Please design the sealing and cushioning layer for the two-vane steel core of an air actuator. Datum: shaft axis and mounting face z=0.

The core has a 10 mm hub and two opposed vanes, 2.4 mm thick, to 15 mm radius, z=5 to 32.5. Grooves 8.2 mm across cut the hub from 0.7 mm outside to 0.8 mm inside each end wall. Air holes, 1.5 mm, open in the hub 18° from the vanes at z=12 and 24 and must stay clear.

It swings in a greased 33 mm bore with end walls at z=3.5 and 34 and 2 mm corner radii. At z=18 the bore has a vee 0.35 mm deep, running out over 1.3 mm each way. Each end wall has a 45° cone, 10 mm at its mouth, round the hub.

At each end of the swing, flat stops meet the vane 2.4 mm from its mid-plane. Air reaches 1 MPa (7.5 N m on both vanes), impact 0.02 J, 5 to 60 °C. 20,000 sets yearly.

Sealing both ways, cushioning and closing the hub's ends are three jobs, and one nitrile moulding does them all. It is compression-moulded onto the primed steel, so no joint between separate seals can leak.

Each vane has two lips round its three outer edges, one toward each side. They are 0.5 mm high and squeezed by 0.2 mm. At z=18 they rise by 0.35 mm to fill the vee.

Three pads on each face bring the vane to 4.8 mm, which meets the stops. They are 1.2 mm thick, lie wholly over steel and cover 129 mm². At 1 MPa each vane presses with 3,740 / 11.75 = 318 N, or 2.5 MPa. The gaps between the pads let air in to start the return stroke.

The vane roots stay bare to 7.8 mm radius over a 23 mm length. There the mould shuts on steel and keeps the air holes clear.

A collar at each end lies flush with the hub and presses 0.2 mm into the cone.

The part in CadQuery (millimetres):

```python
"""Vane rubber. One moulding: on each vane a skin, two lips round its three edges and three bumpers a side; and a collar at each end of the hub."""

import math
import cadquery as cq

mould_r = 0.5
body_len = 40
split = 18
bore_d, hub_d, chamber_from, chamber_to, corner_r = 33, 10, 3.5, 34, 2
bore_lead, bore_lead_len = 0.35, 1.3  # 15 degree lead-in of each half, wider than the seals that enter it
crest_h = bore_lead  # every seal rises to the bottom of the vee that the two lead-ins form, and keeps its squeeze there
land_d = 9
blade_t, blade_r, blade_gap, root_r = 2.4, 15, 1.5, 0.76  # steel core of the vanes
collar_d, collar_w, collar_reach = 8.2, 0.8, 0.7  # grooves for the rubber collars, across each end wall's plane
vane_t, bare_r, bare_len = 4, 7.8, 23  # over the rubber, which leaves the roots bare for the mould to shut on
lip_squeeze, lip_h, lip_at, lip_land, lip_foot = 0.2, 0.5, 1, 0.3, 1.2
bumper_t, bumper_from, bumper_len, end_bumper_len, bumper_gap = 4.8, 8.5, 11, 4.5, 3.5  # air gets in between them at the stop
bore_r = bore_d / 2
hub_r = hub_d / 2
chamber_mid = (chamber_from + chamber_to) / 2
blade_from, blade_to = chamber_from + blade_gap, chamber_to - blade_gap


def make_blades():
    """The steel core lies along x, with rounded roots at the hub."""
    height = blade_to - blade_from
    plane = cq.Workplane("XY", origin=(0, 0, blade_from))
    disc = cq.Workplane("XY", origin=(0, 0, blade_from)).circle(blade_r).extrude(height)
    hub = cq.Workplane("XY", origin=(0, 0, blade_from)).circle(hub_r).extrude(height)
    return (
        plane.rect(bore_d, blade_t).extrude(height)
        .intersect(disc)
        .union(hub)
        .edges("|Z")
        .edges(cq.selectors.BoxSelector((-hub_r, -blade_t, blade_from), (hub_r, blade_t, blade_to)))
        .fillet(root_r)
    )


def vane_line(y, proud):
    """The chamber's section beside the axis, grown by proud."""
    tip, start, end = math.sqrt(bore_r**2 - y**2) + proud, chamber_from - proud, chamber_to + proud
    r = corner_r + proud
    return (
        cq.Workplane("XZ").workplane(offset=y)
        .moveTo(r - tip, start)
        .lineTo(tip - r, start)
        .tangentArcPoint((r, r))
        .lineTo(tip, split - bore_lead_len)
        .lineTo(tip + crest_h, split)
        .lineTo(tip, split + bore_lead_len)
        .lineTo(tip, end - r)
        .tangentArcPoint((-r, r))
        .lineTo(r - tip, end)
        .tangentArcPoint((-r, -r))
        .lineTo(-tip, split + bore_lead_len)
        .lineTo(-tip - crest_h, split)
        .lineTo(-tip, split - bore_lead_len)
        .lineTo(-tip, start + r)
        .tangentArcPoint((r, -r))
        .close()
        .val()
    )


root = lip_squeeze - lip_h
half = [(lip_at - lip_foot / 2, root), (lip_at - lip_land / 2, lip_squeeze), (lip_at + lip_land / 2, lip_squeeze),
        (lip_at + lip_foot / 2, root), (vane_t / 2, root - 0.1)]
sections = [vane_line(y, proud) for y, proud in [(-y, proud) for y, proud in half[::-1]] + half]
rubber = cq.Workplane(obj=cq.Solid.makeLoft(sections, True))

hub = cq.Workplane("XY", origin=(0, 0, chamber_mid)).cylinder(body_len, hub_r)
bare = cq.Workplane("XZ", origin=(0, 0, chamber_mid)).box(2 * bare_r, bare_len, 2 * vane_t).edges("|Y").fillet(1)
rubber = rubber.cut(hub).cut(bare)

# Bumpers, all over the steel
end_pitch = bumper_len + 2 * bumper_gap + end_bumper_len
for side in (1, -1):
    for rise, length in ((0, bumper_len), (end_pitch / 2, end_bumper_len), (-end_pitch / 2, end_bumper_len)):
        bumper = (
            cq.Workplane("XY")
            .box(blade_r - bumper_from, bumper_t, length)
            .edges("|Y")
            .fillet(mould_r)
            .translate((side * (bumper_from + blade_r) / 2, 0, chamber_mid + rise))
        )
        rubber = rubber.union(bumper)

# Each collar lies flush in the hub and presses into the cone of its end wall, so that no air passes the vanes through the shaft hole
for wall_z, way in ((chamber_from, 1), (chamber_to, -1)):
    collar = [(collar_d / 2, -collar_reach), (land_d / 2, -collar_reach), (hub_r, -lip_squeeze), (hub_r, collar_w), (collar_d / 2, collar_w)]
    rubber = rubber.union(
        cq.Workplane("XZ")
        .polyline([(r, wall_z + way * rise) for r, rise in collar])
        .close()
        .revolve(360, (0, 0, 0), (0, 1, 0))
    )

result = rubber.cut(make_blades())
```
